All the electrical connections of our lab machine enter through one opening at the back of a plastic hood. Design the panel behind it.

Datum: the chassis surface, and the panel's outer face; y runs sideways. The opening spans y = −31 to 32 and reaches 90 mm up. The hood's wall leans in and is 1.4 mm from the outer face at 98 mm height. The chassis has M4 threads 15 mm inwards, at y = −32, −4 and 36.

It must hold an M16 mains gland (nut 24 mm across flats), an M12 gland for a low-voltage lead (nut 18), a 12 mm fuse holder (nut 15), a snap-in rocker switch for a 19.2 × 12.9 mm cut-out, and an M4 earth stud of its own. Someone may tug the mains lead with 50 N. Damp room; 80 a year.

The earth stud needs bare metal that stays clean in damp air, so the panel is 304 sheet without paint. It is laser-cut and bent once: an upright 88 mm wide and 98 mm high, and a foot 22 mm deep. That overlaps the opening by 12 mm or more at the sides and 8 mm at the top, so no finger finds a gap.

At 2 mm thick, a 50 N tug on the mains gland, 23 mm up, gives 50 × 23 / (88 × 2² / 6) = 20 MPa at the bend. The mains gland sits lowest for that reason.

The two glands and the fuse holder form one column, 28 and 27 mm apart. The largest neighbouring nuts need 13.9 + 10.4 = 24.3 mm over their corners, so each can be turned with the others fitted. The switch and earth stud stand beside them. Three 4.5 mm holes in the foot meet the chassis threads.

The part in FreeCAD (millimetres):

```python
"""Rear panel."""

import math

import FreeCAD as App
import Part
from FreeCAD import Vector

DOWN = Vector(0, 0, -1)
CLEAR = {3: 3.4, 4: 4.5, 5: 5.5, 6: 6.6, 8: 9}  # ISO 273 clearance holes
BRACKET_T = 2  # brackets that carry a gland or a motor; bent at one thickness
PANEL_W = 88
PANEL_H = 98
PANEL_FOOT = 22
PANEL_SCREWS = [(15, -32), (15, -4), (15, 36)]
MAINS_AT, COIL_AT, FUSE_AT, ROCKER_AT, EARTH_AT = (14, 23), (14, 51), (14, 78), (-16, 72), (-18, 36)


def strip(t, r, y):
    """Section of bent sheet, with a square bend of inside radius r."""
    c = r + t  # centre of the bend, in x and z
    outer = c - (r + t) * math.sqrt(0.5)
    inner = c - r * math.sqrt(0.5)
    edges = [
        Part.LineSegment(Vector(0, y, PANEL_H), Vector(0, y, c)),
        Part.Arc(Vector(0, y, c), Vector(outer, y, outer), Vector(c, y, 0)),
        Part.LineSegment(Vector(c, y, 0), Vector(PANEL_FOOT, y, 0)),
        Part.LineSegment(Vector(PANEL_FOOT, y, 0), Vector(PANEL_FOOT, y, t)),
        Part.LineSegment(Vector(PANEL_FOOT, y, t), Vector(c, y, t)),
        Part.Arc(Vector(c, y, t), Vector(inner, y, inner), Vector(t, y, c)),
        Part.LineSegment(Vector(t, y, c), Vector(t, y, PANEL_H)),
        Part.LineSegment(Vector(t, y, PANEL_H), Vector(0, y, PANEL_H)),
    ]
    return Part.Face(Part.Wire([e.toShape() for e in edges]))


panel = strip(BRACKET_T, BRACKET_T, -PANEL_W / 2).extrude(Vector(0, PANEL_W, 0))

rooms = []
for (y, z), d in ((MAINS_AT, 16.2), (COIL_AT, 12.2), (FUSE_AT, 12.2), (EARTH_AT, CLEAR[4])):
    rooms.append(Part.makeCylinder(d / 2, BRACKET_T + 1, Vector(-0.5, y, z), Vector(1, 0, 0)))
y, z = ROCKER_AT
rooms.append(Part.makeBox(BRACKET_T + 1, 12.9, 19.2, Vector(-0.5, y - 12.9 / 2, z - 19.2 / 2)))
for x, y in PANEL_SCREWS:
    rooms.append(Part.makeCylinder(CLEAR[4] / 2, BRACKET_T + 1, Vector(x, y, BRACKET_T + 0.5), DOWN))

result = panel.cut(rooms)
Part.show(result)
```
